Holds a flue turret down on top of a boiler that stands between cupboards, so it can only be fitted from the front, with the turret already in place.

- Datum: the turret's axis, on the top panel.
- Turret: neck 98 mm across; round foot 104 mm across, its upper face 4.5 mm up once the seal is tight.
- Two fixed studs, 67 mm left and right and 33 mm behind the axis. Stems 11 mm; the heads' undersides start 8.5 mm up and rise outward.
- One M8 thread in the panel, 65 mm in front of the axis.
- Round that screw, a bought steel spacer is welded under this part and stops on the panel: 15 mm across, bore 8.4 mm, 4.5 mm long.
- A sponge ring under the foot has to be squeezed from 3 to 2 mm, and pushes back with about 110 N.
- In view, in kitchen air. 20,000 a year.

Access from the front only calls for a horseshoe: it slides round the neck, its two ends pass under the studs' heads, and one screw in front pulls it down until the spacer meets the panel. Without that stop the screw would bend the plate over the foot and crush the seal in front.

The inside is 98.8 mm wide, which clears the neck by 0.4 mm a side and still covers 2.6 mm of the foot's rim. Each end has an open notch 11.6 mm wide for the stem. The screw's hole is 9 mm.

Between foot and heads there are 4 mm, so the plate is 4 mm thick. Its arms are 32.6 mm wide. Taken as a straight beam, with 110 N in the middle of the 98 mm between studs and screw, it bends by about 0.03 mm, so the seal is pressed almost evenly.

The plate is flat DC01 steel, blanked and pierced in one stroke. The spacer is welded on, then both are powder coated to match the casing. The ends' corners are rounded by 2 mm.

CAD program (FreeCAD, mm):

```python
"""Turret clamp, without its spacer. The origin is on the turret's axis, in the plate's underside, 4.5 above the panel; y runs to the rear."""

import FreeCAD as App
import Part
from FreeCAD import Vector

TURRET_R = 49
CLAMP_R, CLAMP_T, CLAMP_SCREW = 82, 4, 65
STUD_X = 67
STUD_Y = 33
STUD_STEM = 11

inner = TURRET_R + 0.4
top = STUD_Y + 8

outline = Part.Wire([
    Part.makeLine(Vector(-CLAMP_R, top, 0), Vector(-CLAMP_R, 0, 0)),
    Part.Arc(Vector(-CLAMP_R, 0, 0), Vector(0, -CLAMP_R, 0), Vector(CLAMP_R, 0, 0)).toShape(),
    Part.makeLine(Vector(CLAMP_R, 0, 0), Vector(CLAMP_R, top, 0)),
    Part.makeLine(Vector(CLAMP_R, top, 0), Vector(inner, top, 0)),
    Part.makeLine(Vector(inner, top, 0), Vector(inner, 0, 0)),
    Part.Arc(Vector(inner, 0, 0), Vector(0, -inner, 0), Vector(-inner, 0, 0)).toShape(),
    Part.makeLine(Vector(-inner, 0, 0), Vector(-inner, top, 0)),
    Part.makeLine(Vector(-inner, top, 0), Vector(-CLAMP_R, top, 0)),
])
clamp = Part.Face(outline).extrude(Vector(0, 0, CLAMP_T))

# the ends go under the studs' heads and round their stems
slot_r = (STUD_STEM + 0.6) / 2
for x in (-STUD_X, STUD_X):
    left = Vector(x - slot_r, STUD_Y, 0)
    right = Vector(x + slot_r, STUD_Y, 0)
    stem = Part.Arc(left, Vector(x, STUD_Y - slot_r, 0), right).toShape()
    sides = Part.makePolygon([right, right + Vector(0, 20, 0), left + Vector(0, 20, 0), left])
    slot = Part.Face(Part.Wire([stem] + sides.Edges))
    clamp = clamp.cut(slot.extrude(Vector(0, 0, CLAMP_T)))

# upright edges at the tips of the ends
tips = [
    e for e in clamp.Edges
    if abs(e.CenterOfMass.y - top) < 1e-4 and abs(e.CenterOfMass.z - CLAMP_T / 2) < 1e-4
]
clamp = clamp.makeFillet(2, tips)

clamp = clamp.cut(Part.makeCylinder(4.5, CLAMP_T, Vector(0, -CLAMP_SCREW, 0)))

result = clamp
Part.show(result)
```
